- Carries the foot of a vertical lift actuator, and passes its push to a load cell that lies centred below it; the cell's live end, which takes the push, is off to one side.
- Datum: the actuator's axis and the plate's top.
- On top: a foot lug, 26 x 12 mm, with M4 threads at (±8.5, 0). The actuator's case hangs on a pin 9 mm up, 0.8 mm clear of the plate. It is 40 mm wide, reaches from x -17.5 to 57, and can lean by 2.5 degrees toward ±x.
- Below: a seat of 20 x 30 mm at (-55, 0), with two M8 from above at (-57, ±7.5) and two 4 mm dowels at (-49, ±11) that set the plate square.
- Also below: a beam on M5 screws at (±102.5, ±8), and four pads on M5 at (±102.5, ±75).
- Push: up to 3,000 N. Guide rods at (±125, ±125) limit the room.
- 20 a year, indoors.

Between the actuator's axis and the edge of the seat lie 45 mm, so the push bends the plate there with 135 N m. Spread over all 170 mm of width, 5 mm of steel would see 190 MPa. It gathers at the 30 mm seat, however, and I estimate 350 to 500 MPa. That rules out S355; the plate is 5 mm wear steel, laser-cut to 230 x 170 mm.

A leaning case would strike it: at x 57, 2.5 degrees are 2.5 mm, against 0.8 mm of air. A window of 66 x 110 mm therefore starts at x 18, where the case dips just under 0.8 mm. It lies on the side away from the seat, so the loaded part stays whole.

The lug's screws are countersunk from below. M5 threads are cut in the plate, and the dowels' holes are reamed in a jig.

CAD program (CadQuery, mm):

```python
"""Actuator plate. The actuator's axis is z; the underside lies on z = 0, and the top, the brief's datum, at z = 5."""

import cadquery as cq

CLEAR = {3: 3.4, 4: 4.5, 5: 5.5, 6: 6.6, 8: 9, 10: 11}  # clearance holes, ISO 273 medium
SUNK = 2.24  # an ISO 10642 head, in thread diameters
QUARTERS = [(1, 1), (-1, 1), (-1, -1), (1, -1)]
SIDES = (1, -1)
WINDOW_R = 15
CELL_SCREW_D, CELL_SCREW_X, CELL_SCREW_Y = 8, 57, 7.5  # toward the heel of each seat, which stays shut up to 4.3 kN
CELL_SCREWS = [(CELL_SCREW_X, a * CELL_SCREW_Y) for a in SIDES]  # of the load cell's fixed end; this plate sits on its live end, where screws and dowels lie opposite, at -x
DOWEL_D = 4
DOWELS = [(49, a * 11) for a in SIDES]
BEAM_L = 230
BAR_W = 25
UPPER_BAR_L = 170
BAR_X = (BEAM_L - BAR_W) / 2
BEAM_SCREW_Y = 8
BEAM_SCREWS = [(a * BAR_X, b * BEAM_SCREW_Y) for a, b in QUARTERS]
PAD_Y = 75
PADS = [(a * BAR_X, b * PAD_Y) for a, b in QUARTERS]
PLATE_T = 5
PLATE_WINDOW = (51, 0, 66, 110)  # x, y and sizes: the gear case swings free in it
SHEET_CORNER_R = 2
FOOT_SCREW_X = 8.5


window = (
    cq.Workplane("XY")
    .center(*PLATE_WINDOW[:2])
    .rect(*PLATE_WINDOW[2:])
    .extrude(PLATE_T)
    .edges("|Z")
    .fillet(WINDOW_R)
)

plate = (
    cq.Workplane("XY")
    .rect(BEAM_L, UPPER_BAR_L)
    .extrude(PLATE_T)
    .edges("|Z")
    .fillet(SHEET_CORNER_R)
    .cut(window)
    .faces(">Z")
    .workplane(origin=(0, 0, 0))
    .pushPoints(BEAM_SCREWS + PADS)
    .hole(5)
    .faces(">Z")
    .workplane(origin=(0, 0, 0))
    .pushPoints([(-x, y) for x, y in CELL_SCREWS])
    .hole(CLEAR[CELL_SCREW_D])
    .faces(">Z")
    .workplane(origin=(0, 0, 0))
    .pushPoints([(-x, y) for x, y in DOWELS])
    .hole(DOWEL_D)
    .faces("<Z")
    .workplane(origin=(0, 0, 0))
    .pushPoints([(a * FOOT_SCREW_X, 0) for a in SIDES])
    .cskHole(CLEAR[4], SUNK * 4, 90)
)

result = plate
```
